Design the mount that holds a small motor on the back of a solar car's deck, a panel 3 mm thick. The motor is a steel can 24.4 mm across and 12.3 mm long, with a 0.9 mm radius round its front edge. Its axis lies parallel to the deck's end, 18.6 mm above the back and 11.3 mm in from that end. Its front face stands 12 mm short of an axle holder's foot, which is already glued down. The pinion drives a gear on an axle 15.7 mm away, and the teeth allow only about 0.1 to 0.3 mm of error. That 3 mm axle crosses above, its underside 32.5 mm from the deck. The motor slides in from behind, along its axis. Stalled, it gives 2.4 mN m and may reach 80 °C. Pupils fit the mount without gauges. Ten are needed a year.

The teeth forgive little and nobody will measure, so the mount, which is glued down, finds its own place. A lip hooks 2.5 mm down the deck's end, and a tongue reaches 22 mm from the rear face to butt against the holder's foot.

An upright plate, 29 x 29 x 5 mm, holds the can and passes 3.5 mm under the axle. Its seat is 24.8 mm across and open at the top. A flat on each jaw stands 0.2 mm into the can and presses it onto the floor, so the floor alone sets the gears' distance. I estimate 2.3 N at each flat, which holds some 27 mN m by friction, far above a stall.

Ahead of the plate a saddle takes epoxy in a 0.1 mm gap, and a sloped lip stops the can's front edge. PETG is printed with the plate's face on the bed, so the seat comes out round. It softens near 80 °C, so a long stall in the sun has to be tested.

CAD program (CadQuery, mm):

```python
"""Motor mount. The face that the motor enters lies on y = 0, the foot on z = 0. A lip on the deck's end and a tongue against the holder place it."""

import math
import cadquery as cq

PANEL_W = 60
PANEL_T = 3
SEAM = 0.5
PANEL_PITCH = PANEL_W + SEAM
DECK_X = PANEL_PITCH + PANEL_W / 2
DECK_Z = PANEL_T
WHEELBASE = 165
DRIVEN_H = 34
HOLDER_Y = 62  # outer face
FOOT_L = 13
FOOT_T = 3
ROOT_R = 1.5
LEAD_IN = 0.3
DECK_LIP = 2.5  # where a foot overhangs, it reaches this far down the deck's edge, which places and squares it
MODULE = 0.5
GEAR_TEETH = 50
PINION_TEETH = 12
MESH_PLAY = 0.2  # added to the gears' centres; the axle sinks in its bores, and the motor's seat prints a little small
MOTOR_ANGLE = 12  # off plumb from the axle
MOTOR_D = 24.4
MOTOR_FRONT_Y = 37
MOTOR_EDGE_R = 0.9
MOUNT_W, MOUNT_H, MOUNT_T, MOUNT_Y = 29, 29, 5, 27
MOUNT_FOOT_L, MOUNT_GAP = 17, 16
SEAT_CLEAR = 0.2  # on each side of the can, which lies on the seat's floor
GRIP, GRIP_ANGLE = 0.2, 40  # a flat on each jaw, above the axis, stands this far into the can and presses it down
SADDLE_GLUE = 0.1  # line of epoxy between can and saddle
SADDLE_W, LIP_H, LIP_L = 10, 1.5, 2.5  # the can's front edge stops on the lip
DRIVEN_X = WHEELBASE / 2
DRIVEN_Z = DECK_Z + DRIVEN_H
CENTRES = MODULE * (GEAR_TEETH + PINION_TEETH) / 2 + MESH_PLAY
MOTOR_X = DRIVEN_X - CENTRES * math.sin(math.radians(MOTOR_ANGLE))
MOTOR_Z = DRIVEN_Z - CENTRES * math.cos(math.radians(MOTOR_ANGLE))
SEAT_D, SEAT_H = MOTOR_D + 2 * SEAT_CLEAR, MOTOR_Z - DECK_Z + SEAT_CLEAR  # the seat's floor sets the gears' centres

front = (True, False, False)
axis_h, saddle_r = MOTOR_Z - DECK_Z, MOTOR_D / 2 + SADDLE_GLUE
lip_y = MOTOR_FRONT_Y - MOUNT_Y - MOTOR_EDGE_R * (2 - math.sqrt(2)) - SADDLE_GLUE
end, reach = DECK_X - MOTOR_X, HOLDER_Y - FOOT_L - MOUNT_Y

tongue = (
    cq.Workplane("XY")
    .box((SADDLE_W + MOUNT_W) / 2, reach, FOOT_T, centered=False)
    .translate((-SADDLE_W / 2, 0, 0))
)
lip = (
    cq.Workplane("XY")
    .box(MOUNT_W / 2 - end, reach, DECK_LIP, centered=False)
    .translate((end, 0, -DECK_LIP))
)
saddle = cq.Workplane("XY").box(SADDLE_W, lip_y + LIP_L, axis_h - saddle_r + 2 * LIP_H, centered=front)
can = (
    cq.Workplane("XY", origin=(0, 0, axis_h))
    .polyline([
        (0, MOUNT_T), (saddle_r, MOUNT_T), (saddle_r, lip_y), (saddle_r - LIP_H, lip_y + LIP_H),
        (saddle_r - LIP_H, MOUNT_FOOT_L), (0, MOUNT_FOOT_L),
    ])
    .close()
    .revolve(360, (0, 0), (0, 1))
)
flats = (  # the jaws' flats
    cq.Workplane("XZ", origin=(0, 0, axis_h))
    .polarArray(MOTOR_D / 2 - GRIP + SEAT_D / 2, GRIP_ANGLE, 180 - 2 * GRIP_ANGLE, 2)
    .rect(SEAT_D, SEAT_D)
    .extrude(-MOUNT_T)
)
seat = cq.Workplane("XZ", origin=(0, 0, SEAT_H)).circle(SEAT_D / 2).extrude(-MOUNT_T).cut(flats)
gap = cq.Workplane("XY").box(MOUNT_GAP, MOUNT_T, MOUNT_H, centered=front).translate((0, 0, axis_h))

mount = (
    cq.Workplane("XY")
    .box(MOUNT_W, MOUNT_T, MOUNT_H, centered=front)
    .union(cq.Workplane("XY").box(MOUNT_W, MOUNT_FOOT_L, FOOT_T, centered=front))
    .edges(cq.selectors.NearestToPointSelector((0, MOUNT_T, FOOT_T)))
    .fillet(ROOT_R)
    .union(tongue)
    .union(lip)
    .faces("<Z")
    .edges("<X")
    .chamfer(LEAD_IN)
    .union(saddle)
    .cut(can)
    .cut(seat)
    .cut(gap)  # parts the jaws
)

# the seat's entry: its arc and the jaws' flats
result = (
    mount.faces("<Y")
    .edges("not(|X or |Z)")
    .filter(lambda e: e.Center().z > 0)
    .chamfer(2 * LEAD_IN)
)
```
